Close the front of the robot's hand. Inside it a pair of greased gears turns a sleeve, 38 mm in diameter, that comes out forwards and carries the claw. Rain and dirt must stay out.

Take the sleeve's axis as datum. The hand's front face is 74 mm wide and reaches from 28 mm below the axis to 38 mm above it, with corners of 8 mm radius. It has M3 threads 22 mm below the axis, 27 mm to either side, and one 32 mm above it. The gear room behind is 52 mm across. The smaller gear's pocket, 24.4 mm across, opens into it and into the hand's face. Its centre lies 24 mm above the axis and 24 mm to the left, so that only 0.8 mm of rim remains at the hand's side. A shaft seal 38 x 44 x 4 mm is in stock. The claw's base turns endlessly in front, 6 mm from the hand's face, and sweeps across all three threads. The cover carries no load. 60 a year.

The 6 mm up to the turning claw decides this piece. A cover 5 mm thick holds the 4 mm seal over its full width and leaves 1 mm of air. There is no room for a collar round the seal or for screw heads, so the three M3 screws are countersunk flush.

The outline follows the hand's, so there is no ledge to catch on things. The 44 mm bore goes straight through, with a 0.5 mm lead-in at the front for pressing the seal in. At the narrowest place, below the bore, 6 mm of metal remains, enough to keep the seat round.

Bare metal on bare metal would let rain creep in between cover and hand. Beside the smaller gear the hand's rim is only 0.8 mm wide, too narrow for a gasket. So I bed the cover in a thin film of silicone sealant over the whole rim, round the screws too, and kept off the gears and the seal's lip. It is a neutral-curing one, which gives off no acid to rust the gears. Both faces are wiped free of grease first, or the film won't stick. Whenever the hand has been opened, they are cleaned and get a new film.

I mill it from 6061 plate. Laser-cutting would do for the outline, but the seal needs a bored seat. The piece is then tumbled, because hands touch its edges, and anodised against rain.

The model, in OpenSCAD:

```openscad
// Hand front.

$fn = 192;

HAND_Y = 37;
HAND_LOW = -28;
HAND_TOP = 38;
HAND_SCREWS = [[27, -22], [-27, -22], [0, 32]];
HAND_CORNER = 8;
THICKNESS = 5;
SCREW = 3;  // M3
CLEARANCE = 3.4;
eps = 0.01;

module hand_section() {
    offset(r = HAND_CORNER)
        offset(delta = -HAND_CORNER)
            translate([-HAND_Y, HAND_LOW])
                square([2 * HAND_Y, HAND_TOP - HAND_LOW]);
}

// A hole down from z = 0, with a 45 degree lead-in at its mouth.
module drilled(d, depth, lead_in) {
    rotate_extrude()
        polygon([
            [0, -depth - eps],
            [d / 2, -depth - eps],
            [d / 2, -lead_in],
            [d / 2 + lead_in, 0],
            [d / 2 + lead_in, eps],
            [0, eps]
        ]);
}

module countersunk(m, depth) {
    drilled(CLEARANCE, depth, (2.24 * m - CLEARANCE) / 2);  // ISO 10642 head
}

// Drawn flat, then stood up to face +X.
rotate([90, 0, 90])
    difference() {
        linear_extrude(THICKNESS)
            hand_section();  // its back is bedded on the hand's rim in silicone sealant
        translate([0, 0, THICKNESS]) {
            drilled(44, THICKNESS, 0.5);  // shaft seal
            for (p = HAND_SCREWS)
                translate(p)
                    countersunk(SCREW, THICKNESS);
        }
    }
```
